This part carries an ion source's anode and feeds it 5 A at 170 V. Heights are from the top of the earthed plate beneath; R is the radius in mm.

- Alumina insulators, 12 mm across and 5 mm high with 7.6 × 3 mm necks, hold it from both sides at R43.5: 0°, 90°, 180°, 270°. An earthed 10-32 screw runs through each pair and through this part.
- Anode: 46 mm foot from 9 to 14 mm; above it a 66 mm flange that must seat at 14 mm.
- Four 10-32 screws at R43.5, 45°, 135°, 225° and 315°, pull the anode's clamp down. The lead's lug needs a fifth at 112.5°.
- A floating reflector below ends at 4 mm. Its gas holes lie within a 39.5 mm circle. Its screw heads, 8 mm across, reach 8.8 mm at R31: 15°, 135°, 255°.
- Rods and nuts, up to 11 mm across, stand at R57.
- Keep 1 mm from all of these other potentials.
- Vacuum, beside an anode at up to 850 °C; nonmagnetic. 150 a year.

The plate must fill the 9 mm between its insulators and the anode's seat, yet clear screw heads that reach into that space. Three pockets, 12 mm wide and 5.5 mm deep, do this. They leave 2 mm beside each head and 1.7 mm above it, with 3.5 mm of plate over them.

The anode's foot drops into a recess 46.6 mm wide and 5.5 mm deep. It hangs 0.5 mm above the floor, so the flange seats on the top face. The 40 mm bore below leaves all the reflector's gas holes open.

At 99 mm across, the edge stays 57 − 5.5 − 49.5 = 2 mm from the nearest nut.

Stainless steel 304 is nonmagnetic, stands the heat and conducts well enough for 5 A. The plate is turned from bar, then drilled and tapped. A 12 mm end mill sinks the pockets, since a drill's point, 3.6 mm long, would break through the 3.5 mm over them. Four 8 mm holes take the insulators' necks, and between the necks stay (8 − 4.83) / 2 = 1.6 mm from the earthed screws. The five 10-32 threads go right through, so they trap no air.

The model, in build123d:

```python
"""Back support. Stands on insulators at anode potential; its pockets clear the reflector's screws.
z = 0 is its underside, 5 mm above the top of the earthed plate."""

from collections import namedtuple
from math import cos, radians, sin
from build123d import *

Thread = namedtuple("Thread", "name d pitch drill clear")
NO10 = Thread("10-32", 4.83, 0.794, 4.05, 5.3)
EDGE = 0.4  # broken edges
SCREW_R, CLAMP_ANGLES = 43.5, (45, 135, 225, 315)
CARRY_ANGLES, LEAD_ANGLE = (0, 90, 180, 270), 112.5
REFLECTOR_R, REFLECTOR_ANGLES = 31, (15, 135, 255)
INSULATOR_HOLE = 8
ANODE_FOOT_D = 46
ANODE_FOOT_H = 5
SEAT_PLAY = 0.6
BACK_D, BACK_T, BACK_BORE, HEAD_POCKET_D, HEAD_POCKET_H = 99, 9, 40, 12, 5.5
RECESS = 0.5
UP = (Align.CENTER, Align.CENTER, Align.MIN)


def spots(r, *angles):
    return [(r * cos(radians(a)), r * sin(radians(a))) for a in angles]


def disc(d, z0, z1, at=((0, 0),), mode=Mode.ADD):
    with Locations(*[(x, y, z0) for x, y in at]):
        Cylinder(d / 2, z1 - z0, align=UP, mode=mode)


def holes(d, z0, z1, at=((0, 0),)):
    disc(d, z0, z1, at, Mode.SUBTRACT)


def bevel(size, *circles):
    """Chamfers the round edges about the axis that are given as (diameter, height)."""
    chamfer([e for e in edges().filter_by(GeomType.CIRCLE) for d, z in circles
             if abs(e.radius - d / 2) < 0.001 and (e.arc_center - Vector(0, 0, z)).length < 0.001], size)


with BuildPart() as back:
    disc(BACK_D, 0, BACK_T)
    holes(BACK_BORE, 0, BACK_T)
    holes(ANODE_FOOT_D + SEAT_PLAY, BACK_T - ANODE_FOOT_H - RECESS, BACK_T)
    bevel(EDGE, (BACK_D, 0), (BACK_D, BACK_T), (ANODE_FOOT_D + SEAT_PLAY, BACK_T))
    holes(INSULATOR_HOLE, 0, BACK_T, spots(SCREW_R, *CARRY_ANGLES))
    holes(NO10.d, 0, BACK_T, spots(SCREW_R, *CLAMP_ANGLES, LEAD_ANGLE))
    holes(HEAD_POCKET_D, 0, HEAD_POCKET_H, spots(REFLECTOR_R, *REFLECTOR_ANGLES))

result = back.part
```
